- Passes torque from a motor to a drive shaft that may stand slightly out of line and slides lengthwise.
- Datum: the face the disc rests on, z = 0, on the motor axis. This face is 16 mm across.
- Motor side: two 2 mm steel pins at x = ±2.5 mm, ending at z = 2 mm.
- Shaft side: two 1.9 mm lugs at y = ±2.5 mm, reaching down to z = 0 from a plate at z = 2.8 mm. Lugs and plate move up to 0.46 mm toward the motor in use, plus 0.3 mm of scatter. Under each lug the face has a 3 mm hole, 0.8 mm deep, which takes this movement.
- The motor's 1.5 mm shaft passes through the middle.
- Bracket walls stand 9.3 mm from the axis.
- Torque up to 0.015 N m at 41,000 rpm.
- About 80 °C beside the motor, with some grease; 400 a year.

Each pair of pins or lugs sits 5 mm apart, so the peak torque puts 0.015 / 0.005 = 3 N on each. On a 2 mm thick disc that is 3 / (2 × 2) = 0.75 MPa, which rubber can bear while it gives enough to take up misalignment.

FKM stands the motor's heat and the grease. The thickness of 2 mm leaves 0.8 mm under the shaft's plate, just enough for its 0.76 mm of movement and scatter. That spares only 0.04 mm, and 2 mm rubber sheet commonly varies by about 0.2 mm either way, so the sheet is measured before it is cut, and only what is 2.0 mm thick or less is used.

The four outer holes are 1.85 mm. They grip the 2 mm pins by 0.15 mm, so the disc stays on the motor. They grip the 1.9 mm lugs by only 0.05 mm, so these can slide. The disc is 9.5 mm across, which leaves 1.3 mm of rubber outside each hole. It is a flat shape, cut from sheet by water jet without a tool. It must not be laser cut: FKM then gives off hydrogen fluoride, which is poisonous and corrosive.

The part in CadQuery (millimetres):

```python
"""Coupling disc."""

import cadquery as cq

DISC_D, DISC_T, DISC_GRIP = 9.5, 2, 0.15  # rubber coupling disc, 70 Shore A, on two pins of the bell and two lugs of the drive hub
DRIVE_PIN_D = 2
MOTOR_SHAFT = 1.5
SEAT_CIRCLE = 5
DRIVE_PINS, DRIVE_LUGS = [(s * SEAT_CIRCLE / 2, 0) for s in (-1, 1)], [(0, s * SEAT_CIRCLE / 2) for s in (-1, 1)]

disc = (
    cq.Workplane("XY")
    .circle(DISC_D / 2)
    .circle(MOTOR_SHAFT / 2)
    .pushPoints(DRIVE_PINS + DRIVE_LUGS)
    .circle((DRIVE_PIN_D - DISC_GRIP) / 2)
    .extrude(DISC_T)
)

result = disc
```
